A level switch sits in the cap of a car's brake fluid tank. Its solder joints lie in a shallow tray that this part closes for good. Heights are from the tray's seat.

- The seat is a flat ring from 23 to 41.8 mm in diameter. A lip 1 mm high stands round it, 41.8 mm across inside.
- The housing is glass-filled polypropylene.
- Two soldered wires lie in the tray, their tops 0.6 mm below the seat. Solder may stand up to 1.5 mm above it.
- It must keep out water, road salt and spilled brake fluid under the bonnet, from −40 to 120 °C.
- It is never opened again, and the joint should not show.
- Yearly number: 300,000.

The joint is permanent and must be tight all round, so I weld it ultrasonically. That calls for the housing's own plastic, PP-GF30, injection moulded in a plain open-and-shut tool.

The cover is a shallow cap, 41.6 mm across, which leaves 0.1 mm all round inside the lip. The lip centres it and hides the weld. A pointed ridge 0.6 mm high with 60° flanks runs round the rim's foot; it concentrates the vibration, melts first and lets the cover sink onto its seat.

Polypropylene is semi-crystalline and its melt sets quickly, so the ridge should be at least 0.5 mm high and end in a point. One of 0.4 mm with a flat tip would be 0.1 mm too low to count on a tight weld. With 0.6 mm the cover still starts 0.4 mm down inside the lip. Even so, a ridge on a flat seat seals this plastic less surely than a shear joint does, so welded samples must first pass a leak test. If they leak, cover and lip need a shear joint.

The rim is 1.8 mm thick at the foot and the top 1.7 mm, close enough to cool evenly. Inside there is 2.3 mm of height, which clears solder standing 1.5 mm proud. The outer edge is rounded and the side leans in 0.5 mm, so the part leaves its mould easily.

The part in CadQuery (millimetres):

```python
"""Switch cover. A 60 degree ridge under its rim directs the ultrasonic weld."""

from math import radians, tan
import cadquery as cq

COVER_H = 4
COVER_D, COVER_T, DIRECTOR = 41.6, 1.7, 0.6  # z = 0 is the rim's foot, which meets the tray's seat once the ridge below it has melted

r, room, foot = COVER_D / 2, COVER_H - COVER_T, DIRECTOR * tan(radians(30))
ridge = [(r - 1 - foot, 0), (r - 1, -DIRECTOR), (r - 1 + foot, 0)]
cover = (
    cq.Workplane("XZ")
    .polyline([(r, 0), (r - 0.5, COVER_H), (0, COVER_H), (0, room), (r - 2.1, room), (r - 1.8, 0), *ridge])
    .close()
    .revolve(360, (0, 0, 0), (0, 1, 0))
    .edges(cq.selectors.NearestToPointSelector((0, 0, room)))
    .fillet(0.8)
    .edges(">Z")
    .fillet(2.5)
)

result = cover
```
